Our robot gathers manure with two hinged wings. Design the upright wall that faces the manure on each. It must suit both sides, so 600 a year.

Seen from above, with the hinge axis as origin, x outward and y to the tail, its front face runs from (8, -59) toward a corner at (268.5, -169.6), then to the tip at (322, -326). Manure must slide round that corner.

A 12.7 mm thick horizontal flange lies on top, its underside 75 mm above the floor. A 10 mm rubber blade lies against the rear face and does the wiping. Four M8 screws clamp it through your part, 49.5 mm above the floor: 20, 105 and 190 mm from the inner end, and 72 mm from the tip.

The tip runs 0.35 m ahead of the robot's skids, on floors whose slope changes by 3%. An obstacle may push it with 300 N. Straw, grit and manure scour it all day.

The rubber wipes the floor, so the steel can stay clear of it. A 3% change of slope lifts the floor by 0.35 m x 3% = 10.5 mm at the tip. I set the lower edge at 24 mm, which leaves a little over twice that. Up to the flange the plate is then 51 mm high.

It is a laser-cut strip of 4.76 mm stainless steel 304, bent to a radius of 150 mm at the corner, a turn of 48°. A sharp fold would catch straw. The bend shortens the path to about 440 mm of strip.

Welded under the flange, the plate acts as its web and stiffens the wing against being pressed down. The flange, lying flat, takes most of the 300 N from ahead.

The four 9 mm holes lie at mid-height. With the holes there and both edges plain, the part can be turned over for the other wing.

The part in build123d (millimetres):

```python
"""Wing plate. The hinge axis is at x = y = 0; z = 0 is the plate's mid-height, 49.5 mm above the floor."""

import functools
import math
from build123d import *

def sin(angle):
    return math.sin(math.radians(angle))


def cos(angle):
    return math.cos(math.radians(angle))


def tan(angle):
    return math.tan(math.radians(angle))


def step(start, angle, along, left=0):
    """The point that lies so far along a heading from start, and so far to the left of it."""
    return (start[0] + along * cos(angle) - left * sin(angle), start[1] + along * sin(angle) + left * cos(angle))


def heading(start, end):
    return math.degrees(math.atan2(end[1] - start[1], end[0] - start[0]))


ORIGIN = (0, 0)
T_SKIN = 2.28
T_THIN = 3.04
T_WALL = 4.76
T_HEAVY = 7.94
BEND_R = {T_SKIN: 3, T_THIN: 4, T_WALL: 6, T_HEAVY: 12}
CLEAR = {3: 3.4, 4: 4.5, 6: 6.6, 8: 9, 10: 11, 12: 13.5}  # ISO 273 clearance holes
WING_ROOT = (8, -59)
WING_SWEEP, WING_RUN, WING_TIP_SWEEP, WING_TIP_RUN, WING_R = -23, 283, -71, 165, 150
WING_LOW = 24
WING_TOP = 75
WING_KNEE = step(WING_ROOT, WING_SWEEP, WING_RUN)
WING_TIP = step(WING_KNEE, WING_TIP_SWEEP, WING_TIP_RUN)
WING_SCREWS = [(step(WING_ROOT, WING_SWEEP, s), WING_SWEEP) for s in (20, 105, 190)] + [(step(WING_TIP, WING_TIP_SWEEP, -72), WING_TIP_SWEEP)]


def drill(diameter, places, way, reach=20):
    """Holes through a wall, along way."""
    with Locations(*[Plane(place, z_dir=way).location for place in places]):
        Cylinder(diameter / 2, 2 * reach, mode=Mode.SUBTRACT)


def folded(path, thickness, radii=None, behind=0):
    """Section of a bent sheet that lies to the left of path, from behind on; radii are those of the path itself, or else the usual bend."""
    ways = [heading(a, b) for a, b in zip(path, path[1:])]
    turns = [0, *((b - a + 180) % 360 - 180 for a, b in zip(ways, ways[1:])), 0]
    faces = {d: [step(p, way, -d * tan(turn / 2), d) for p, way, turn in zip(path, [ways[0], *ways], turns)] for d in (behind, behind + thickness)}
    with BuildSketch() as section:
        Polygon(*faces[behind], *faces[behind + thickness][::-1], align=None)
        for k, turn in enumerate(turns[1:-1], 1):
            radius = (radii or {}).get(k) or BEND_R[thickness] + (thickness if turn > 0 else 0)
            for depth, corners in faces.items():
                fillet(section.vertices().sort_by_distance((*corners[k], 0))[0], radius - math.copysign(depth, turn))
    return section.sketch


def wing_layer(behind, thickness, height, root=WING_ROOT):
    with BuildPart() as layer:
        with BuildSketch():
            add(folded([root, WING_KNEE, WING_TIP], thickness, {1: WING_R}, behind))
        extrude(amount=height / 2, both=True)
    return layer.part


def wing_holes(diameter):
    for point, angle in WING_SCREWS:
        drill(diameter, [(*point, 0)], (*step(ORIGIN, angle + 90, 1), 0), 25)


@functools.cache
def make_wing_plate():
    with BuildPart() as plate:
        add(wing_layer(0, T_WALL, WING_TOP - WING_LOW))
        wing_holes(CLEAR[8])
    return plate.part


result = make_wing_plate()
```
